- The spring that gives a watch's crown its two clicked places, in and out.
- Datum: the setting lever's pivot, angles from the outward stem direction; heights from the dial's back face.
- The lever's beak has a rounded tip at 1.96 mm radius. It rests at 24° and at 40°, and must snap across between them, with roughly 2 N at the spring.
- Beak heights: 1.03 to 1.78 mm, and 0.73 to 1.48 mm while the stem is taken out. It must stay engaged in both.
- The plate's shelf is at height 1.35 mm. In it stand two 0.8 mm pins at (−2.08, 7.66) and (−4.90, 8.69), with a tapped 0.6 mm hole halfway.
- A plate wall runs at 122°, 3.2 mm from the pivot, with a rounded lower corner.
- Quantity: 10,000 a year, each for thousands of clicks.

Between the shelf at 1.35 mm and the beak's lowest common height of 1.03 mm there is room for 0.3 mm of thickness, so that is the strip. Blanked from hardened spring steel, it needs no heat treatment that could warp it.

The nose stands midway, at 32°, and reaches in to 1.65 mm from the pivot. The beak must push it back about 0.3 mm to pass. That calls for a long arm: 7.6 mm from nose to first pin, of which 6.8 mm bends. It widens from 0.38 mm behind the nose to 0.64 mm at the foot, so that the stress is spread along it. With a mean width of 0.5 mm the stiffness is 3EI/L³ = 3 × 200,000 × 0.0031/314 = 6 N/mm, or about 2 N at the crossing. At the foot this makes some 700 MPa, well within spring steel.

The foot has reamed 0.82 mm holes for both pins, which take the turning load. The screw between them only holds it down.

CAD program (CadQuery, mm):

```python
"""Jumper. Its nose holds the setting lever's beak on either side: crown in, and crown out.

The origin is the centre of the screw hole, on the face toward the dial: (-3.49, 8.18) from the
setting lever's pivot, at height 1.05. X points outward along the stem, Z away from the dial.
LEVER, and the places worked out from it, are counted from the watch's centre.
"""

from math import atan2, cos, degrees, dist, radians, sin
import cadquery as cq


def polar(r, angle, about=(0, 0)):
    return about[0] + r * cos(radians(angle)), about[1] + r * sin(radians(angle))


def bearing(p, q):
    return degrees(atan2(q[1] - p[1], q[0] - p[0]))


PIN_HOLE = 0.82
SMALL_SCREW = dict(d=0.6, length=1.6, head=1.1, high=0.3)  # NIHS S 0.6 x 0.15
JUMPER_T = 0.3
LEVER = (10.5, 1.8)
JUMPER_WAY, JUMPER_L = 32, 7.6
JUMPER_NOSE = polar(2.3, JUMPER_WAY, LEVER)
JUMPER_ROOT = polar(JUMPER_L, JUMPER_WAY + 90, JUMPER_NOSE)
JUMPER, JUMPER_PINS = polar(1.5, 160, JUMPER_ROOT), [JUMPER_ROOT, polar(3, 160, JUMPER_ROOT)]


def within(origin, *points):
    """Points of the movement as seen from a piece's own axis."""
    return [(p[0] - origin[0], p[1] - origin[1], *p[2:]) for p in points]


spring = (
    cq.Workplane("XY", origin=(*within(JUMPER, JUMPER_NOSE)[0], 0))
    .transformed(rotate=(0, 0, JUMPER_WAY))
    .polyline([(0.28, -0.5), (0.32, JUMPER_L), (-0.32, JUMPER_L), (-0.09, 0.8), (-0.65, 0), (-0.3, -0.5)])
    .close()
    .extrude(JUMPER_T)
)

jumper = (
    cq.Workplane("XY")
    .slot2D(dist(*JUMPER_PINS) + 1.6, 1.6, bearing(*JUMPER_PINS))
    .extrude(JUMPER_T)
    .union(spring)
    .pushPoints([(0, 0)])
    .circle(SMALL_SCREW["d"] / 2 + 0.05)
    .cutThruAll()
    .pushPoints(within(JUMPER, *JUMPER_PINS))
    .circle(PIN_HOLE / 2)
    .cutThruAll()
)

result = jumper
```
